- This part curls the outer segment of a demonstration hand's little finger as the knuckle bends.
- Datum: the knuckle's axis; x up the finger when the hand's frame is upright, y to the palm side.
- One end turns on a fixed 2 mm steel pin at (−0.57, 4.66).
- The other turns on a 2 mm steel pin in the outer segment, 4.2 mm from the middle joint. With the finger open, that joint is at (21.79, 3.06) and the pin at (19.56, −0.50).
- The knuckle turns 40°; the outer segment must curl about 45° more.
- The fixed pin's end runs in a slot 3.5 mm wide, which the knuckle's own 2 mm pin crosses. The other end runs between two bosses, 4.8 mm across and 3.5 mm apart, round the middle joint's own 2 mm pin.
- A 10 N push on the fingertip's pad acts 26 mm beyond the middle joint.
- 50 a year, lightly greased, indoors.

The two pins in the open position set the length: 20.8 mm between centres. The push has a lever of 26 mm against about 3.7 mm for the link, so the link is pressed with 10 × 26 / 3.7, some 70 N.

Acetal sheet, drilled and milled, runs well on steel pins. It is 3 mm thick, which leaves 0.25 mm on each side in the slot and between the bosses. The bar is 2.8 mm wide and buckles at π² × 2,700 × 5.5 / 20.8², about 340 N, so the load is well covered. The pins press on the holes with 70 / (2 × 3), or 12 MPa.

The eyes are 4.2 mm across. That leaves 1.05 mm of wall round each 2.1 mm hole and still passes the middle joint's pin by 1.1 mm. Fillets of 2 mm blend the eyes into the bar.

The model, in CadQuery:

```python
"""Little coupling link. The origin is on the fixed pin's axis, at half the link's thickness; X runs to the outer segment's pin."""

import math
import cadquery as cq

PIN_D = 2
RUN = 0.1
LINK_T = 3
LINK_W = 2.8
LINK_EYE = 2.1
ANCHOR, ANCHOR_ANGLE = 4.7, 97
CRANK, CRANK_ANGLE = 4.2, -130
LENGTH, REST = 22, 8


def polar(r, degrees):
    return cq.Vector(r * math.cos(math.radians(degrees)), r * math.sin(math.radians(degrees)))


link_length = round((polar(LENGTH, REST) + polar(CRANK, REST + CRANK_ANGLE) - polar(ANCHOR, ANCHOR_ANGLE)).Length, 2)
pins = [(0, 0), (link_length, 0)]

bar = cq.Workplane("XY").box(link_length, LINK_W, LINK_T, centered=(False, True, True))

link = (
    cq.Workplane("XY")
    .workplane(offset=-LINK_T / 2)
    .pushPoints(pins)
    .circle(LINK_EYE)
    .extrude(LINK_T)
    .union(bar)
    .edges("|Z")
    .filter(lambda e: abs(abs(e.Center().y) - LINK_W / 2) < 0.01)
    .fillet(2)
    .faces(">Z")
    .workplane(origin=(0, 0, 0))
    .pushPoints(pins)
    .hole(PIN_D + RUN)
)

result = link
```
